A rover's equipment box holds a water tank and pump in front, and battery and electronics behind. Something must keep leaks on the wet side. Heights are from the floor's upper face, widths from the box's middle, seen from the front.

- Side walls: 412.6 apart inside. Each has 1.2 mm flanges at the floor and at 142.8 up, reaching in to 187.5 from the middle, with inner bend radii of 2.8.
- Floor: two slots, 22.4 x 1.4, at 100 either side.
- Lid: underside at 144.8. Ribs under it hang to 132.8, and it slides and lifts off. A 3 mm sponge flap will close what is left open below it.
- Six leads cross in a grommet for a 16 mm hole, 150 to the right and 90 up.
- A 35 g fuse block sits on the dry side on two M4 screws, 157 and 177 to the left, 64 up.
- Splashing water, no pressure. 60 a year.

Nothing here needs a bend, so the partition is a flat laser-cut blank of 1.2 mm 5052-H32. That alloy welds to the box, and it is powder coated.

The outline fills the side walls' channels with 0.1 mm to spare, corners included, which leaves a seam narrow enough for stitch welds and sealant. Two 20 mm tabs drop into the floor's slots and place the sheet before welding.

The lid's ribs decide the top edge. It stops at 130, so they pass at least 2.8 mm above it when the lid slides. At both ends the sheet rises on into the side channels, and the sponge flap overlaps these horns by 5 mm a side.

Leads cross through one 16 mm hole high up, at 90. The fuse block gets two 5.4 mm holes for clinch nuts, since 1.2 mm of sheet is too thin for an M4 thread.

The part in build123d (millimetres):

```python
"""Partition, drawn as seen from behind: x runs to what is the left from the front, y up from the floor's upper face, z rearward.

RAIL_Z, FLOOR_Z, BOX_TOP, WALL_TOP and the heights in PARTITION_WAY and FUSES_AT count from the ground; the x in those two runs to the right as seen from the front.
"""

from build123d import *

PROFILE = 25
RAIL_Z = 397.5
BOX_W = 415
BOX_TOP = 531
SHEET, BEND = 1.2, 2.8
FLOOR_Z = RAIL_Z - PROFILE / 2  # its upper face
GASKET_GAP = 2
WALL_TOP = BOX_TOP - SHEET - GASKET_GAP
WALL_H = WALL_TOP - FLOOR_Z
FLANGE = 20
PARTITION_H = 130
PARTITION_WAY = (150, 475)
SEAM, TAB_W, TABS_X = 0.1, 20, (-100, 100)  # it fills the side walls' channels and has tabs in the floor; its seams are stitch welded and closed with sealant
FLAP_LAP = 10
GROMMET_HOLE = 16
CLINCH_HOLE = 5.4
FUSES_AT = (-167, 449)
FUSE_SCREWS_X = (-10, 10)


def cut_outs(holes):
    """Each as (x, y, diameter), or as (x, y, width, length) for a slot along x."""
    with BuildSketch() as sketch:
        for x, y, d, *length in holes:
            with Locations((x, y)):
                if length:
                    SlotOverall(*length, d)
                else:
                    Circle(d / 2)
    return sketch.sketch


PARTITION_HOLES = [(-PARTITION_WAY[0], PARTITION_WAY[1] - FLOOR_Z, GROMMET_HOLE), *((-FUSES_AT[0] - x, FUSES_AT[1] - FLOOR_Z, CLINCH_HOLE) for x in FUSE_SCREWS_X)]
BETWEEN_FLANGES = BOX_W - 2 * FLANGE
UPWARD, DOWNWARD = (Align.CENTER, Align.MIN), (Align.CENTER, Align.MAX)

holes = cut_outs(PARTITION_HOLES)
with BuildPart() as partition:
    with BuildSketch():
        with Locations((0, WALL_H / 2)):
            RectangleRounded(BOX_W - 2 * (SHEET + SEAM), WALL_H - 2 * (SHEET + SEAM), BEND)
        Rectangle(BETWEEN_FLANGES - 1, PARTITION_H, align=UPWARD)
        with Locations((0, PARTITION_H)):
            Rectangle(BETWEEN_FLANGES - FLAP_LAP, WALL_H, align=UPWARD, mode=Mode.SUBTRACT)
        with Locations(*((x, 0) for x in TABS_X)):
            Rectangle(TAB_W, SHEET, align=DOWNWARD)
        add(holes, mode=Mode.SUBTRACT)
    extrude(amount=SHEET)

result = partition.part
```
